A moulded spray tank needs a threaded mouth for filling in the field. The mouth is made separately and joined to the tank for good.

- Tank: HDPE, 3 mm wall, with a round hole of 94 mm in a flat top 132 mm across. Heights are from this face.
- Cap: bought, with a 100 x 4 mm female thread. Its skirt is 125 mm across outside and comes down to 4 mm above the tank.
- Cap gasket: 102 mm outside, 88 mm inside and 2 mm thick; it seals on the neck's end, 35 mm up.
- The opening should be as wide as the gasket allows, for pouring from a can.
- Load: 2 N m of hand torque on the cap, and knocks from cans.
- The joint must not leak crop chemicals.
- Quantity: 200 a year.

A leak-free, permanent joint to an HDPE tank is best welded, and that asks for the same plastic. The neck is round throughout, so it can be spin-welded, and turning it needs no mould for 200 pieces.

A spigot of 93.9 mm enters the 94 mm hole and centres the neck. It is 3 mm long, the depth of the tank's wall. Above it a flange 112 mm across and 3 mm thick gives the weld a broad ring. It ends 1 mm below the cap's skirt.

The bore is 88 mm, equal to the gasket's. Between the bore and the thread's root, at 94.8 mm, 3.4 mm of wall remains, which also forms the sealing edge at the top.

The thread begins 9 mm up, after a relief where the tool runs out, and its upper end is chamfered so that the cap starts easily.

The model, in build123d:

```python
"""Filler neck."""

from build123d import *

LEAD_IN = 0.5
TANK_WALL = 3
BOSS_TOP = 310
FILLER_D = 100
FILLER_TOP = 345
FILLER_BORE = 88
FILLER_PITCH = 4
NECK_FLANGE_T, NECK_SPIGOT = 3, 3  # spin-welded necks
FILLER_NECK = (FILLER_D, FILLER_PITCH, FILLER_BORE, FILLER_TOP - BOSS_TOP)


def outline(points, plane=Plane.XY):
    with BuildSketch(plane) as sketch:
        Polygon(*points, align=None)
    return sketch.sketch


def section(outside, inside=0, axis=Axis.Z):
    """Half the section of a turned piece; inside is an outline or one bore."""
    if not isinstance(inside, list):
        inside = [(outside[0][0], inside), (outside[-1][0], inside)]
    points = outside + inside[::-1]
    if axis == Axis.X:
        return outline([(at, d / 2) for at, d in points[::-1]])
    return outline([(d / 2, at) for at, d in points], Plane.XZ)


def neck_outside(d, pitch, bore, height):
    """A threaded neck on its welding flange; z = 0 is the tank's skin."""
    spigot, root, relief = bore + 2 * NECK_SPIGOT - 0.1, d - 1.3 * pitch, NECK_FLANGE_T + 1.5 * pitch
    return [(-TANK_WALL, spigot - 1), (LEAD_IN - TANK_WALL, spigot), (0, spigot), (0, d + 12), (NECK_FLANGE_T, d + 12), (NECK_FLANGE_T, root), (relief, root), (relief, d),
            (height - 0.65 * pitch, d), (height, root)]


with BuildPart() as neck:
    revolve(section(neck_outside(*FILLER_NECK), FILLER_BORE))

result = neck.part
```
